- Wanted: a sleeve that carries a lock nut's clamping force to a bearing's inner ring, and gives a lip seal its running surface.
- Datum: the inner ring's face is 0. The lock nut's face is at 15 mm.
- Shaft inside: 30 mm bearing seat, then M30 × 1.5 thread.
- Inner ring's face: 31 to 40 mm diameter.
- Seal: nitrile, for a 40 mm shaft, its lip at 7.5 mm. It is already in its housing when the sleeve is pushed through from the lock nut's side, which is the seal's air side.
- Load: 11.3 kN along the axis at motor stall, besides the clamping force.
- Speed: up to 500 rpm, greased.
- Quantity: 400 a year.

A lip running at about 1 m/s (π × 0.04 × 500/60) would wear a track in soft steel, so the sleeve is C45, turned, hardened to 50 HRC and ground.

Length and outside diameter follow from the neighbours: 15 mm and 40 mm. The bore is 30.05 mm, which slides over the bearing seat and still centres the sleeve.

The end that enters first has a cone from 40 down to 36.8 mm over 4.5 mm. It opens the lip gradually; a square edge could cut it. The cone ends 3 mm short of where the lip runs.

The small end still has to carry the thrust. Between its 31.05 mm bore chamfer and 36.8 mm it has 306 mm², so 11.3 kN gives 37 MPa. At the lock nut's end both edges are chamfered 0.5 mm.

CAD program (CadQuery, mm):

```python
"""Spacer. Here z counts from the lock nut's face; the inner ring's face, the brief's datum, is at z = 15."""

import cadquery as cq

SHAFT_D = 40
EDGE = 0.5
SPACER_BORE = 30.05
SPACER_L = 15
NOSE_D, NOSE_L = 36.8, 4.5  # the spacer's lead-in for the seal's lip, DIN 3760

spacer = (
    cq.Workplane("YZ")
    .polyline(
        [
            (SPACER_BORE / 2, 0),
            (SHAFT_D / 2, 0),
            (SHAFT_D / 2, SPACER_L - NOSE_L),
            (NOSE_D / 2, SPACER_L),
            (SPACER_BORE / 2, SPACER_L),
        ]
    )
    .close()
    .revolve(360, (0, 0, 0), (0, 1, 0))
    .faces("<Z")
    .edges()
    .chamfer(EDGE)
    .faces(">Z")
    .edges(cq.selectors.RadiusNthSelector(0))
    .chamfer(EDGE)
)

result = spacer
```
